A child steers a small floor robot with direction keys in its roof, and should know each direction by sight and touch. Design that key; one shape serves all four directions, 12,000 a year.

Datum: the roof's outer face, on the switch's centre line. The roof is 2 mm thick, and its hole will follow your outline. The switch has a 6 x 6 mm case with its top at −4.1 mm, and a soft 3.5 mm stem with its top at +0.9 mm. It closes after 0.3 mm at 1 N, and the stem may go down 1 mm at most.

Screw bosses under the roof limit you to 6 mm either side of the centre line, across the direction of the arrow. The key must not fall out when the robot is upside down, nor be held down by the roof. A leaning child can put 100 N on it.

The outline is a rounded triangle, 9.7 mm wide and 6.4 mm long, so the key points the way it drives. It stands 2.2 mm proud, with a domed top and edges rounded by 0.9 mm.

The cap is hollow and rests on the stem. Its lower edge is at −3.4 mm, so it travels 0.7 mm before it lands on the switch's case. That is past the 0.3 mm at which the contact closes, and short of the stem's limit. The case then takes the 100 N: the back wall alone, 6 x 1.05 mm, would see 16 MPa, which ABS bears.

A flange 1 mm wide and 1 mm thick keeps the cap in. It sits 0.4 mm below the roof, so the roof cannot hold the switch pressed. It reaches 5.8 mm to each side, inside the bosses.

At 12,000 a year it is injection moulded in ABS, parted under the flange, with sides drafted by 1 degree.

CAD program (build123d, mm):

```python
"""Arrow key, pointing towards +y. Its lower edge is z = 0, which lies 3.4 mm below the roof's outer face; the switch's centre line is the z axis.
ROOF, CEILING, KEY_UNDER and BOARD_TOP are heights above the ground."""

from build123d import *

BOTTOM = 3  # ground clearance
ROOF = BOTTOM + 50
WALL = 2
DRAFT = 1
CEILING = ROOF - WALL
LASH = 0.4
LEAD_IN = 0.3
KEY_PROUD, KEY_EDGE, KEY_CROWN = 2.2, 0.9, 28
ARROW_W, ARROW_BACK, ARROW_TIP, ARROW_CORNER, ARROW_NOSE = 12.6, 2.9, 4.7, 1.3, 2.2  # the triangle before it is rounded
KEY_WALL, FLANGE_W, FLANGE_T = 1.05, 1, 1
KEY_UNDER = CEILING - LASH - FLANGE_T  # the roof never holds a key down on its switch
BOARD_TOP = 45.4
TACT_HIGH = 8.5
KEY_HOLLOW = BOARD_TOP + TACT_HIGH - KEY_UNDER


def arrow_outline(grow=0):
    with BuildSketch() as plan:
        Polygon((-ARROW_W / 2, -ARROW_BACK), (ARROW_W / 2, -ARROW_BACK), (0, ARROW_TIP), align=None)
        fillet(plan.vertices().sort_by(Axis.Y)[-1], ARROW_NOSE)
        fillet(plan.vertices().group_by(Axis.Y)[0], ARROW_CORNER)
        if grow:
            offset(amount=grow)
    return plan.sketch


def drafted(plan, high, angle=DRAFT):
    """A plan on z = 0, raised with its sides leaning in."""
    with BuildPart() as block:
        extrude(plan, high)
        draft(block.faces().sort_by(Axis.Z)[1:-1], Plane.XY, angle)
    return block.part


outline = arrow_outline

high = ROOF + KEY_PROUD - KEY_UNDER
with BuildPart() as key:
    add(drafted(outline(), high + 1))
    with Locations((0, 0, high - KEY_CROWN)):
        Sphere(KEY_CROWN, rotation=(90, 0, -90), mode=Mode.INTERSECT)
    fillet(key.faces().sort_by(Axis.Z)[-1].outer_wire().edges(), KEY_EDGE)
    add(drafted(outline(FLANGE_W), FLANGE_T))
    fillet(key.faces().filter_by(Plane.XY).sort_by(Axis.Z)[1].inner_wires()[0].edges(), LEAD_IN)
    add(drafted(outline(-KEY_WALL), KEY_HOLLOW), mode=Mode.SUBTRACT)
    fillet(key.faces().filter_by(Plane.XY).sort_by(Axis.Z)[-1].edges(), LEAD_IN)

result = key.part
```
